- Turns half a turn each way, at 36°/s, and draws a spring-loaded yoke down by a roller. Roller travel: 64 mm.
- Gearmotor shaft: 14 mm, with a 5 x 5 x 12 key, open at its end; 20 Nm, 35 Nm peak.
- Distances behind the yoke's face: shaft end 3 mm, its 20 mm shoulder 15 mm, gearmotor screw heads 20.7 mm, on a 65 mm circle.
- Roller: 16 mm needle cam follower, M6 stud 16 mm long, 3 mm nut; it runs on the yoke's side.
- No axial play on the shaft.
- Greased, indoors; 60 a year.

Half a turn gives twice the throw, so the roller sits 32 mm from the shaft. At peak torque it carries 35 / 0.032 = 1.1 kN with the arm level. It meets the yoke 4 mm below the top of its travel, where the arm is 29° off upright and the force's lever only 15.5 mm: if the yoke sticks there, the roller carries 35 / 0.0155 = 2.3 kN. At the bottom the lever shrinks to nothing: with the yoke stuck 1 mm above it, the lever is 7.9 mm and the roller would carry 35 / 0.0079 = 4.4 kN. So the drive must limit its torque to 10 Nm over the last 4 mm, which makes that 1.3 kN.

A flat lever will do, laser-cut from 12 mm S235, then reamed, broached and tapped. The thickness fits the shaft's 12 mm seat and leaves the roller's stud 4 mm for its 3 mm nut. The stud's end then passes the gearmotor's screw heads with 1.7 mm to spare.

The key is the tightest spot. At peak it carries 35 / 0.007 = 5 kN on 2 x 12 mm, or 208 N/mm², still under yield; at 20 Nm it is 119.

The lever narrows from 31 mm at the shaft to 23 mm at the roller. The keyway points away from the arm, so an M4 set screw reaches the key through the short end. A second one, square to it, takes up the play.

CAD program (build123d, mm):

```python
"""Crank. Its arm points to -x, away from the key. z = 0 is its face toward the yoke, 3 behind the yoke's own face."""

from build123d import *

STROKE = 60
OVERRUN = 4
THROW = (STROKE + OVERRUN) / 2
CRANK_T = 12
CENTRE = [(0, 0)]


def level(z):
    return Plane.XY.offset(z)


def outline(points, plane=Plane.XY, inset=0):
    """A sketch through corners (u, v), or (u, v, radius) where they are rounded."""
    corners = [p[:2] for p in points]
    if sum(a[0] * b[1] - a[1] * b[0] for a, b in zip(corners, corners[1:] + corners[:1])) < 0:
        corners.reverse()
    with BuildSketch(plane) as sketch:
        Polygon(*corners, align=None)
        for u, v, radius in (p for p in points if len(p) == 3):
            fillet(sketch.vertices().sort_by_distance((u, v, 0))[0], radius)
        if inset:
            offset(amount=-inset, kind=Kind.INTERSECTION)
    return sketch.sketch


def pad(plane, spots, width, height, radius=0):
    """A sketch of equal rectangles or slots."""
    with BuildSketch(plane) as sketch:
        with Locations(*spots):
            if 2 * radius >= width == height:
                Circle(width / 2)
            elif 2 * radius >= min(width, height):
                SlotOverall(max(width, height), min(width, height), rotation=0 if width > height else 90)
            elif radius:
                RectangleRounded(width, height, radius)
            else:
                Rectangle(width, height)
    return sketch.sketch


def discs(plane, spots, d):
    with BuildSketch(plane) as sketch:
        with Locations(*spots):
            Circle(d / 2)
    return sketch.sketch


def pierce(sketch, reach=12):
    """Cuts the sketch through the wall that it lies on."""
    extrude(sketch, amount=reach, both=True, mode=Mode.SUBTRACT)


def block(x0, x1, y0, y1, z0, z1, radius=0, mode=Mode.ADD):
    extrude(pad(level(z0), [((x0 + x1) / 2, (y0 + y1) / 2)], x1 - x0, y1 - y0, radius), amount=z1 - z0, mode=mode)


KEYS = {10: (3, 3, 1.8, 1.4), 12: (4, 4, 2.5, 1.8), 14: (5, 5, 3, 2.3), 15: (5, 5, 3, 2.3), 30: (8, 7, 4, 3.3)}  # DIN 6885: width, height, depth in the shaft and in the hub


def keyway(d, z0, z1):
    """Through a hub, toward +x."""
    block(0, d / 2 + KEYS[d][3], -KEYS[d][0] / 2, KEYS[d][0] / 2, z0, z1, mode=Mode.SUBTRACT)


CRANK_BORE = 14

with BuildPart() as part:
    extrude(outline([(18, -18, 15), (18, 18, 15), (-THROW - 11, 10, 9), (-THROW - 11, -10, 9)]), amount=CRANK_T)
    pierce(discs(Plane.XY, CENTRE, CRANK_BORE), CRANK_T)
    keyway(CRANK_BORE, 0, CRANK_T)
    pierce(discs(Plane.XY, [(-THROW, 0)], 6), CRANK_T)
    extrude(discs(Plane.YZ, [(0, CRANK_T / 2)], 4), amount=20, mode=Mode.SUBTRACT)  # one set screw on the key
    extrude(discs(Plane.XZ, [(0, CRANK_T / 2)], 4), amount=-20, mode=Mode.SUBTRACT)  # and one square to it

result = part.part
```
